In this servo gearbox a wheel has to turn round a fixed pillar that stands on its own axis. Heights are from the gearbox deck, in millimetres.

- Pillar: Ø7, top at 5.4; a bush flange Ø4.3 on it ends at 5.6.
- Driver: 15-tooth pinion, module 0.3, 20 degrees, shift +0.5, axis 9 away, full teeth from 1.45 to 3.55. Reduction 3:1.
- Below 1.45 turns a wheel that overlaps ours; above 8.75 turns another.
- On the driver's axis a Ø6.4 pinion turns from 3.75 to 8.75.
- Our wheel drives a 9-tooth pinion on its own axis: module 0.4, shift +0.4, teeth turned down to Ø4 from 5.85 to 8.35, full above. It enters from above.

Torque is 0.36 N m at a stall, speed 1,140 rpm, in grease. We need 3,000 a year.

The driver is low and the driven pinion high, with a pillar between, so the wheel becomes a hat: a toothed brim at the bottom and a crown that reaches over the pillar.

The brim has 45 teeth for 3:1, with a shift of −0.5 to keep the 9 mm centres, and is 1.5 mm thick. The hat is 6.5 mm high and stands 0.4 mm from the wheels above and below. Its 7.6 mm bore clears the pillar by 0.3 mm all round. Outside it is 9 mm, which leaves 1.3 mm to the neighbouring pinion and a wall of 0.7 mm.

The crown is 2.5 mm thick, the length of the turned-down teeth. Its hole has their form, 0.02 mm tight at the tips and without play at the flanks.

I turn it in 16MnCr5, hob the brim, broach the toothed hole through the crown and case-harden only the brim. The crown stays soft, so the harder pinion shaves it to fit as it is pressed in.

The model, in FreeCAD:

```python
"""Second wheel. A hat with a toothed brim, which covers the pillar. z = 0 is the brim's underside, 1.85 above the deck."""

import math
import FreeCAD as App
import Part
from FreeCAD import Vector


class Gear:
    def __init__(self, module, teeth, shift, backlash):
        self.module, self.teeth, self.shift, self.backlash = module, teeth, shift, backlash


class Stub:
    def __init__(self, d, length, pilot, press, play):
        self.d, self.length, self.pilot, self.press, self.play = d, length, pilot, press, play


EDGE = 0.3  # chamfer on outer edges and lead-ins
PRESSURE_ANGLE = 20
SECOND_WHEEL = Gear(0.3, 45, -0.5, 0.04)
SECOND_PINION = Gear(0.4, 9, 0.4, 0)
SECOND_STUB = Stub(4, 2.5, 3.3, 0.02, 0)
STUB_LEAD = 0.25  # countersink by which a wheel finds its stub
HAT_D, HAT_BORE, HAT_H, BRIM_T = 9, 7.6, 6.5, 1.5  # second wheel


def tip_d(gear):
    return gear.module * (gear.teeth + 2 + 2 * gear.shift)


def polar(radius, angle):
    return Vector(radius * math.cos(angle), radius * math.sin(angle), 0)


def half_tooth(gear, radius):
    """Half the angle that a tooth spans at this radius."""
    involute = lambda a: math.tan(a) - a
    pitch, pressure = gear.module * gear.teeth / 2, math.radians(PRESSURE_ANGLE)
    thickness = gear.module * (math.pi / 2 + 2 * gear.shift * math.tan(pressure)) - gear.backlash
    return thickness / (2 * pitch) + involute(pressure) - involute(math.acos(min(1, pitch * math.cos(pressure) / radius)))


def teeth(gear, root=None, tip=None):
    """Involute outline with a tooth on +x, between two diameters."""
    outer = (tip or tip_d(gear)) / 2
    inner = root / 2 if root else tip_d(gear) / 2 - 2.25 * gear.module
    start = max(inner, gear.module * gear.teeth / 2 * math.cos(math.radians(PRESSURE_ANGLE)))
    middle = (start + outer) / 2
    step = 2 * math.pi / gear.teeth
    outline = []
    for k in range(gear.teeth):
        flank = lambda r, side, n=k: polar(r, n * step + side * half_tooth(gear, r))
        if start > inner:
            outline.append(Part.LineSegment(flank(inner, -1), flank(start, -1)))
        outline.append(Part.Arc(flank(start, -1), flank(middle, -1), flank(outer, -1)))
        outline.append(Part.Arc(flank(outer, -1), polar(outer, k * step), flank(outer, 1)))
        outline.append(Part.Arc(flank(outer, 1), flank(middle, 1), flank(start, 1)))
        if start > inner:
            outline.append(Part.LineSegment(flank(start, 1), flank(inner, 1)))
        outline.append(Part.Arc(flank(inner, 1), polar(inner, (k + 0.5) * step), flank(inner, -1, k + 1)))
    return Part.Face(Part.Wire([curve.toShape() for curve in outline]))


def stub_hole(pinion, stub):
    """The toothed hole that a wheel is pressed on by."""
    hole = Gear(pinion.module, pinion.teeth, pinion.shift, -stub.play)
    return teeth(hole, stub.pilot, stub.d - stub.press)


hat = Part.makeCylinder(HAT_D / 2, HAT_H)
hat = hat.makeChamfer(EDGE, [e for e in hat.Edges if abs(e.CenterOfMass.z - HAT_H) < 1e-4])

wheel = teeth(SECOND_WHEEL).extrude(Vector(0, 0, BRIM_T))
wheel = wheel.fuse(hat).removeSplitter()
wheel = wheel.cut(Part.makeCylinder(HAT_BORE / 2, HAT_H - SECOND_STUB.length))
wheel = wheel.cut(stub_hole(SECOND_PINION, SECOND_STUB).extrude(Vector(0, 0, HAT_H)))
wheel = wheel.cut(Part.makeCone(SECOND_STUB.pilot / 2, SECOND_STUB.pilot / 2 + STUB_LEAD, STUB_LEAD, Vector(0, 0, HAT_H - STUB_LEAD)))

result = wheel.removeSplitter()
Part.show(result)
```
